A demolition robot stands on four folding legs. Each leg swings on a 30 mm pin through the end bracket of the chassis, and this part carries that pin. 600 are needed a year.

Measured from the bracket's mid-plane:
- Two 8 mm bracket plates of weldable steel have their inner faces at ±36 mm and outer faces at ±44 mm. Their holes are cut to suit, up to 60 mm.
- The leg's cheeks swing at ±45 mm, so nothing may stand proud of the plates.
- The pin runs in two flanged bronze bushes, one pressed in from each end: 36 mm outside, 20 mm long overall, with a flange of 41.2 × 2 mm.
- Radial load is 48 kN with the leg's cylinder stalled.
- Grease must reach both bushes from one M6 nipple between the plates. Dust and water are constant.

The part is a tube that joins both plates and holds the bushes in line. I turn it from S355, which welds to the bracket without preheating at this size.

It is 88 mm long, flush with the plates' outer faces, so the leg passes with 1 mm to spare once the weld seams round both ends are dressed flush. A 42 × 2 mm counterbore at each end sinks the bush's flange. The outside is 50 mm: that leaves 7 mm round the 36 mm seats and 4 mm beside the counterbores.

The load puts 48,000 / (2 × 30 × 20) = 40 MPa on the bushes. Welding pulls a tube out of round, so the seats are finished afterwards, in one setting.

Between the bushes 48 mm of bore stays empty as a grease store. The M6 hole enters it at mid-length and feeds both sides. Chamfers of 0.8 mm lead the bushes in.

The model, in build123d:

```python
"""Leg boss. Z is the pin's axis, from one plate's outer face at z = 0; the bracket's mid-plane is at z = 44."""

import math
from build123d import *

PIN = 30
MAIN_PIN = 40
BUSH, BUSH_FLANGE = {PIN: (36, 20), MAIN_PIN: (48, 35)}, (3, 2)  # seat, which is finished after welding, and length; the flange's step and thickness
LEG_BOSS = 50
NIPPLE = 6
BRACKET_IN = 36
BRACKET_T = 8


def outline(points):
    """A face from corners (x, y), rounded corners (x, y, r) and eyes, which go anticlockwise."""
    count, spots = len(points), [Vector(*p[:2]) for p in points]
    radii, runs, edges = [p[2] if len(p) == 4 else 0 for p in points], [], []
    for k in range(count):
        step = spots[(k + 1) % count] - spots[k]
        out = step.normalized().rotate(Axis.Z, -math.degrees(math.acos((radii[k] - radii[(k + 1) % count]) / step.length)))
        runs.append([spots[k] + out * radii[k], spots[(k + 1) % count] + out * radii[(k + 1) % count], out.rotate(Axis.Z, 90)])
    for k, p in enumerate(points):
        before, after = runs[k - 1], runs[k]
        if len(p) == 3 and p[2]:
            back = p[2] * math.tan(math.radians(before[2].get_angle(after[2])) / 2)
            before[1], after[0] = spots[k] - before[2] * back, spots[k] + after[2] * back
        if len(p) > 2 and p[2]:
            edges.append(Edge.make_tangent_arc(before[1], before[2], after[0]))
    face = Face(Wire(edges + [Edge.make_line(a, b) for a, b, _ in runs if (b - a).length > 1e-6]))
    return face if face.normal_at().Z > 0 else -face


def disc(d, centre=(0, 0)):
    return Face(Wire.make_circle(d / 2, Plane((*centre, 0))))


def holes(d, centres, start=-2000, end=2000, plane=Plane.XY):
    extrude([disc(d, c).moved(plane.offset(start).location) for c in centres], end - start, dir=plane.z_dir, mode=Mode.SUBTRACT)


def spin(profile, mode=Mode.ADD):
    """Revolves a profile of (radius, z) about Z."""
    revolve(outline(profile).moved(Plane.XZ.location), Axis.Z, mode=mode)


def bush_seats(pin, length, seal=0):
    """The profile of a bore from z = length down to 0, stepped at both ends for a bush's flange and a seal."""
    seat, step = BUSH[pin][0] / 2, BUSH[pin][0] / 2 + BUSH_FLANGE[0]
    end = [(seat, seal + BUSH_FLANGE[1] + 0.8), (seat + 0.8, seal + BUSH_FLANGE[1]), (step, seal + BUSH_FLANGE[1]), (step, 0.5), (step + 0.5, 0)]
    return [(r, length - z) for r, z in end[::-1]] + end


BRACKET_OUT = BRACKET_IN + BRACKET_T
pin = PIN
d = LEG_BOSS
length = 2 * BRACKET_OUT
seal = 0

with BuildPart() as boss:
    spin([(d / 2 - 0.5, 0), (d / 2, 0.5), (d / 2, length - 0.5), (d / 2 - 0.5, length), *bush_seats(pin, length, seal)])
    if not seal:
        holes(NIPPLE, [(0, length / 2)], 0, d, Plane.YZ)

result = boss.part
```
